Half a turn of a key must stop an e-bike battery from sliding off its mount, or free it again, by moving this part 5 mm up or down. Heights are taken from the key's level axis: a crank pin 2.5 mm in diameter circles 2.5 mm off that axis and ends 2.55 mm short of the upright axis on which the part slides, in a 10 mm bore that runs from 16.5 mm below to 7.5 mm above. The mount's top face lies 19.3 mm below, with a socket at least 10.6 mm wide down to 25 mm; the part must enter it by 3 mm or more when locked and clear the face when free. A 2 g shock along the tube on the 4.8 kg pack pushes across it with 4.8 x 9.81 x 2 = 94 N, road spray reaches it, and 30,000 are needed a year.

Everything that this part touches is round, or can be, so I turn it from bar. Stainless steel 303 stands the spray and cuts easily.

It is 9.85 mm in diameter, which gives 0.15 mm of play in the bore, and 25.5 mm long. Locked, its tip stands 23.5 mm below the key's axis, 4.2 mm inside the mount. Freed, it clears the mount's face by 0.8 mm.

The crank pin runs in a groove 2.65 mm wide that goes all round. The bolt therefore needs no particular angle at assembly and may turn in use. The groove leaves a core of 4.5 mm, just clear of the pin's end.

That core is the weakest section. A shock of 94 N acts 4.5 mm below the bore's mouth, so the bolt's top end, 18.5 mm above the mouth, pushes back with 23 N. At the core this gives 23 x 5.8 / 8.9 = 15 MPa, which is little for this steel.

A 0.8 mm chamfer leads the tip into the socket.

CAD program (FreeCAD, mm):

```python
"""Bolt. The crank pin runs in its groove, whose middle is at z = 0: 2.5 mm below the key's axis when locked, 2.5 mm above it when free."""

import FreeCAD as App
import Part
from FreeCAD import Vector

BOLT_D = 10
BOLT_TOP = 4.5
GROOVE = (2.65, 4.5)
BOLT_PLAY, BOLT_L, BOLT_CHAMFER = 0.15, 25.5, 0.8

bolt = Part.makeCylinder((BOLT_D - BOLT_PLAY) / 2, BOLT_L, Vector(0, 0, BOLT_TOP - BOLT_L))
bottom_edge = min(bolt.Edges, key=lambda e: e.CenterOfMass.z)
bolt = bolt.makeChamfer(BOLT_CHAMFER, [bottom_edge])

groove_base = Vector(0, 0, -GROOVE[0] / 2)
bolt = bolt.cut(Part.makeCylinder(BOLT_D, GROOVE[0], groove_base))
bolt = bolt.fuse(Part.makeCylinder(GROOVE[1] / 2, GROOVE[0], groove_base)).removeSplitter()

result = bolt
Part.show(result)
```
